The dock of a robot vacuum shows three signals on its front: bag full, duct blocked, power on. Design the round window over the lamps. They should be invisible when off.

Datum: centre of the opening, on the dock's outer skin. The opening is 67.5 mm across in a wall 3 mm thick. The skin is curved sideways to a radius of 220 mm and leans forward by 0.6 degrees toward the top; the window should continue it without a step. Round the opening the wall's inner face is free for 5 mm.

The lamps sit on an upright board, 16 by 50 by 1 mm, which this part has to carry with its front face 9.2 mm behind the datum. Another wall stands 20 mm behind the skin. The window is only touched when wiped. We build 50,000 docks a year.

Dark polycarbonate lets a lit lamp through and hides the board when it is off, and it stands wiping and knocks. The window is injection moulded in one piece with the board's seats.

Its face follows the skin. Over a radius of 33.5 mm a curve of 220 falls away by 33.5² / 440 = 2.6 mm, so a flat disc would leave a visible step. The gap round the edge is 0.3 to 0.4 mm.

A flange 73 mm across and 1.3 thick lies behind the wall. It overlaps the opening by about 2.7 mm, which sets the face flush and gives the glue its area. Behind the face the window is hollowed to 63 mm, which leaves a pane 2.4 mm thick for the light to pass. Two level blades, 44 apart, reach back to the 9.2 mm plane, and the lamp board is glued on them. Each is 8 mm wide across the board and 1.2 mm thick at its root, half the pane. Round posts with about the same area for the glue would be 3.4 mm thick, 1.4 times the pane, and would leave two sink marks in its visible face.

The part in CadQuery (millimetres):

```python
"""Display. The origin is the dock's middle on the floor, with z up and the front at -y; the centre of the opening on the outer skin lies at (0, -104.2, 270)."""

import math
import cadquery as cq

DOCK_B, DOCK_ARC, DOCK_TAPER, DOCK_WALL = 105, 220, 0.6, 3  # arc: front
LID_Z = 343
DISPLAY_D = 67
DISPLAY_Z = 270


def tan(angle):
    return math.tan(math.radians(angle))


def disc(d, draft=0):
    """A round block through the dock's front; it narrows outward by the draft."""
    return (
        cq.Workplane("XZ", origin=(0, -90, DISPLAY_Z))
        .circle(d / 2)
        .extrude(DOCK_B - 90, taper=draft)
    )


def tower(top, bottom, inset=0):
    """The tapering skin of the dock's front arc between two heights, set in."""
    r_top, r_bottom = (DOCK_ARC - inset - (LID_Z - z) * tan(DOCK_TAPER) for z in (top, bottom))
    return (
        cq.Workplane("XZ", origin=(0, DOCK_ARC - DOCK_B, 0))
        .polyline([(0, bottom), (r_bottom, bottom), (r_top, top), (0, top)])
        .close()
        .revolve(360, (0, 0, 0), (0, 1, 0))
    )


DISPLAY_SEAT = DOCK_B - 10

span = (DISPLAY_Z + 45, DISPLAY_Z - 45)

flange = disc(DISPLAY_D + 6).intersect(tower(*span, DOCK_WALL))
pocket = disc(DISPLAY_D - 4, 1).intersect(tower(*span, 2.4))

# seats of the lamp board, half as thick as the pane against sink marks
seats = (
    cq.Workplane("ZX", origin=(0, 2.4 - DOCK_B, DISPLAY_Z))
    .pushPoints([(22, 0), (-22, 0)])
    .rect(1.2, 8)
    .extrude(DOCK_B - 2.4 - DISPLAY_SEAT, taper=1)
)

lens = (
    disc(DISPLAY_D + 0.2, 1)
    .intersect(tower(*span))
    .union(flange)
    .cut(tower(*span, DOCK_WALL + 1.3))
    .cut(pocket)
    .union(seats)
)

result = lens
```
